Design the cap that is brazed over the front of a gas injector and joins it to a manifold. Datum: the brazed face, on the centreline, level with the injector's foot; x across, z up, mm.

- Injector face: 64 wide, 60 high, with a nose 12 wide down to −12.5 whose slots must be closed. Dowels of 3 mm stand out 4 at x ±24, z 23.
- Five 6 mm tubes pass through at (±9, 12), (±9, 25), (0, 34). Gas also passes at (0, 45), (±11.5, 45).
- Water arrives at (26, 5) or (−26, 5) and must cross to the other: 2 L/min, 4 bar.
- Manifold outside: C-rings 9.5 × 1.2 round all eight gas holes; M4 screws at x ±25, z 13, 33, 53, reaching 7 in.
- Below: the foot rests on an O-ring groove 8 to 12 out from the brazed face. The nose's slot ends 4.5 out.

100 a year; ozone, 70 °C.

The groove underneath sets the thickness. At 14 mm the cap covers it with 2 mm to spare, and takes M4 threads 10 mm deep without breaking through to the braze. The nose is only 4 mm thick, to clear the end of its slot by 0.5 mm, and its outer lower edge is chamfered 2 mm to lead it in.

It is milled from 304L plate, which brazes well and needs no tooling. Tube holes are 6.3 mm. Each gas hole has a ring seat 9.6 mm across and 1 mm deep, so the ring is squeezed 0.2 mm when the faces meet.

The water crosses in a 4.4 mm hole gun drilled from side to side at mid-thickness. Its ends are counterbored for plugs that are welded in flush. Only 1.65 mm of steel parts this hole from the two lowest tube holes, so the brazed assembly must be pressure tested.

The model, in CadQuery:

```python
"""Front cap, drawn with y up and z outward from the brazed face."""

from math import radians, tan
import cadquery as cq

M4 = 4
M4_CORE = 3.3
CORE_SPARE = 1.5
NOSE_LEAD = 2
BLOCK_W = 64
BLOCK_H = 60
NOSE_W = 12
NOSE_H = 12.5
CAP_T = 14
CAP_NOSE = 4
BORE_X = 9
OZONE_Z = 12
NITROGEN_Z = 25
PRECURSOR_Z = 34
BORES = [(-BORE_X, OZONE_Z), (-BORE_X, NITROGEN_Z), (0, PRECURSOR_Z), (BORE_X, NITROGEN_Z), (BORE_X, OZONE_Z)]
PASSAGE_D, GAS_PITCH, GALLERY_Z = 4.4, 11.5, 45
GALLERIES = [(k * GAS_PITCH, GALLERY_Z) for k in (-1, 0, 1)]
WATER_X = 26
WATER_Z = 5
WATERWAYS = [(-WATER_X, WATER_Z), (WATER_X, WATER_Z)]
DOWELS = [(-24, 23), (24, 23)]
DOWEL_DEPTH = 6
DOWEL_SLIP = 3.2
TUBE_HOLE = 6.3
WATER_PLUG_L = 3.5
WATER_PLUG_SEAT = 5.1
SEAL_H = 1
SEAL_SEAT = 9.6
PORT_HOLE = 4
CAP_THREAD = 10
MANIFOLD_SCREWS = [(x, z) for x in (-25, 25) for z in (13, 33, 53)]


def drilled(d, depth, point=140):
    """The room of a blind hole, down from z = 0."""
    return (
        cq.Workplane("XZ")
        .polyline([(0, 0), (0, -depth - d / 2 / tan(radians(point / 2))), (d / 2, -depth), (d / 2, 0)])
        .close()
        .revolve(360, (0, 0, 0), (0, 1, 0))
    )


def tapped(d, core, depth, point=140):
    """The room of a blind thread, down from z = 0."""
    thread = cq.Workplane("XY").circle(d / 2).extrude(-depth)
    return drilled(core, depth + CORE_SPARE, point).union(thread)


def placed(tool, workplane, points):
    """The tool at each of the points on the workplane."""
    return workplane.pushPoints(points).eachpoint(lambda loc: tool.val().moved(loc), True)


def cap_blank():
    """An end cap's brazed face lies on z = 0; beyond its short nose it sits on the base plate and its O-ring."""
    nose = (
        cq.Workplane("XY")
        .box(NOSE_W, 2 * NOSE_H, CAP_NOSE, centered=(True, True, False))
        .faces("<Y")
        .edges(">Z")
        .chamfer(NOSE_LEAD)
    )
    return (
        cq.Workplane("XY")
        .box(BLOCK_W, BLOCK_H, CAP_T, centered=(True, False, False))
        .union(nose)
        .cut(placed(drilled(DOWEL_SLIP, DOWEL_DEPTH), cq.Workplane("back"), DOWELS))
    )


cap = cap_blank()
for places, d in ((BORES, TUBE_HOLE), (GALLERIES, PASSAGE_D)):
    cap = (
        cap.faces(">Z")
        .workplane(origin=(0, 0, CAP_T))
        .pushPoints(places)
        .cboreHole(d, SEAL_SEAT, SEAL_H)
    )
cap = cap.cut(
    placed(tapped(M4, M4_CORE, CAP_THREAD), cq.Workplane("XY", origin=(0, 0, CAP_T)), MANIFOLD_SCREWS)
)
cap = cap.cut(placed(drilled(PORT_HOLE, CAP_T / 2), cq.Workplane("back"), WATERWAYS))

# the water crosses over here
cap = cap.cut(
    cq.Workplane("YZ", origin=(0, WATER_Z, CAP_T / 2)).circle(PASSAGE_D / 2).extrude(BLOCK_W / 2, both=True)
)
# the plugs lie flush
for s in (1, -1):
    cap = cap.cut(
        cq.Workplane("YZ", origin=(s * BLOCK_W / 2, WATER_Z, CAP_T / 2))
        .circle(WATER_PLUG_SEAT / 2)
        .extrude(-s * WATER_PLUG_L)
    )

result = cap
```
